- Closes a small pump's chamber and keeps its wet rotor apart from the dry stator.
- Datum: pump axis and the housing's top face; heights go up from there.
- Chamber: bore 41.1 mm, its axis 1 mm to +x of the pump's. Round it lies an O-ring, 44 x 1.5 mm, in the housing's groove. Four 2.2 mm screws at ±19 mm from the chamber's axis.
- Inside: impeller 36 mm across, below the face; magnet 16.4 mm across up to 8.5 mm; fixed 3 mm shaft ending at 11.5 mm, which needs support. The bush ends at 8.5 mm.
- Outside: stator, bore 20.2 and outside 36 mm, 7 high, with a 2 mm keyway at -x. Above it a circuit board with its underside at 10 mm, a 22 mm hole and screws at y ±21.3.
- Warm glycol and water, tested at 2 bar.
- 10,000 a year.

The motor's field has to pass through this wall, so it must be thin and must not conduct. I mould the cup in PPS with 40% glass, which also stands hot glycol.

The can is 20 mm outside with a 1.1 mm wall. That leaves at least 0.6 mm round the magnet. At 2 bar its end sees about 0.75 x 0.2 x (8.8 / 1.1)² = 10 MPa.

The rim is 3.6 mm thick, because it must press the O-ring evenly between four screws. At 2 bar they hold 325 N, about 80 N each. Under the stator the floor drops to 2.5 mm. A 0.8 mm spigot centres the cup in the chamber.

A boss in the can's end takes 2.5 mm of the shaft, with a lead-in, since the fitter cannot see it enter. The boss ends 0.5 mm above the bush, which limits the rotor's lift.

Outside, a 1.9 mm rib keys the stator and two posts carry the board.

The model, in CadQuery:

```python
"""Rotor cup. Shuts the volute with a stiff rim and steadies the shaft's end; its thin can keeps the stator dry, and a rib keys it.
Here the pump's axis stands at x -0.5, y -3, and the housing's top face at z 23."""

from math import radians, tan
import cadquery as cq

DRAFT = 0.6
PUMP = (-0.5, -3)
VOLUTE = (0.5, -3)
VOLUTE_R = 20.5
VOLUTE_WALL = 4
CUP_Z, CUP_T, CUP_RIM, CUP_SPIGOT, CAN_D, CAN_WALL, CAN_Z = 23, 2.5, 3.6, 0.8, 20, 1.1, 33
STATOR_R = 18
STATOR_KEY = 2
CUP_SCREWS = [(VOLUTE[0] + i * 19, VOLUTE[1] + j * 19) for i in (-1, 1) for j in (-1, 1)]
SHAFT_D = 3
SHAFT_L = 23
SHAFT_Z = 11.5
BOSS_Z = 32
IMPELLER_R = 18
BOARD_Z = 33
BOARD_SCREWS = [(0, -21.3), (0, 21.3)]
BOARD_POSTS = [(PUMP[0] + x, PUMP[1] + y) for x, y in BOARD_SCREWS]
PILOT = 1.8


def pins(spots, d, z0, z1, draft=DRAFT):
    """Round bosses or cored holes, d across at z0 and narrowing toward z1."""
    h = abs(z1 - z0)
    cone = cq.Solid.makeCone(
        d / 2, d / 2 - h * tan(radians(draft)), h, dir=cq.Vector(0, 0, 1 if z1 > z0 else -1)
    )
    return (
        cq.Workplane("XY", origin=(0, 0, z0))
        .pushPoints(spots)
        .eachpoint(lambda loc: cone.moved(loc), True)
    )


top, shaft_end = CUP_Z + CUP_T, SHAFT_Z + SHAFT_L + 0.3

ears = (
    cq.Workplane("XY", origin=(*VOLUTE, CUP_Z))
    .polarArray(25, 45, 360, 4)
    .slot2D(11, 7.5)
    .extrude(CUP_RIM, taper=DRAFT)
)
rib = (
    cq.Workplane("XY", origin=(PUMP[0] - STATOR_R + 0.9 - 3 / 2, PUMP[1], top))
    .rect(3, STATOR_KEY - 0.1)
    .extrude(4.5, taper=DRAFT)
)

result = (
    cq.Workplane("XY", origin=(*VOLUTE, CUP_Z))
    .circle(VOLUTE_R + VOLUTE_WALL + 1)
    .extrude(CUP_RIM, taper=DRAFT)
    .union(ears)
    .cut(pins([PUMP], 2 * STATOR_R + 1, CUP_Z + CUP_RIM, top))
    .union(pins([VOLUTE], 2 * VOLUTE_R - 0.1, CUP_Z, CUP_Z - CUP_SPIGOT))
    .cut(pins([PUMP], 2 * IMPELLER_R + 1, CUP_Z - CUP_SPIGOT, CUP_Z))
    .union(pins([PUMP], CAN_D, top, CAN_Z + CAN_WALL))
    .cut(pins([PUMP], CAN_D - 2 * CAN_WALL, CUP_Z, CAN_Z))
    .union(pins([PUMP], 6, CAN_Z, shaft_end + 1.2))
    .union(pins([PUMP], 6, CAN_Z, BOSS_Z))
    .cut(pins([PUMP], SHAFT_D + 0.15, BOSS_Z, shaft_end))
    .cut(pins([PUMP], SHAFT_D + 0.9, BOSS_Z, BOSS_Z + 1, 30))
    .union(rib)
    .union(pins(BOARD_POSTS, 4.8, top, BOARD_Z))
    .cut(pins(BOARD_POSTS, PILOT + 0.1, BOARD_Z, top + 0.5))
    .cut(pins(CUP_SCREWS, 2.5, CUP_Z + CUP_RIM, CUP_Z))
)
```
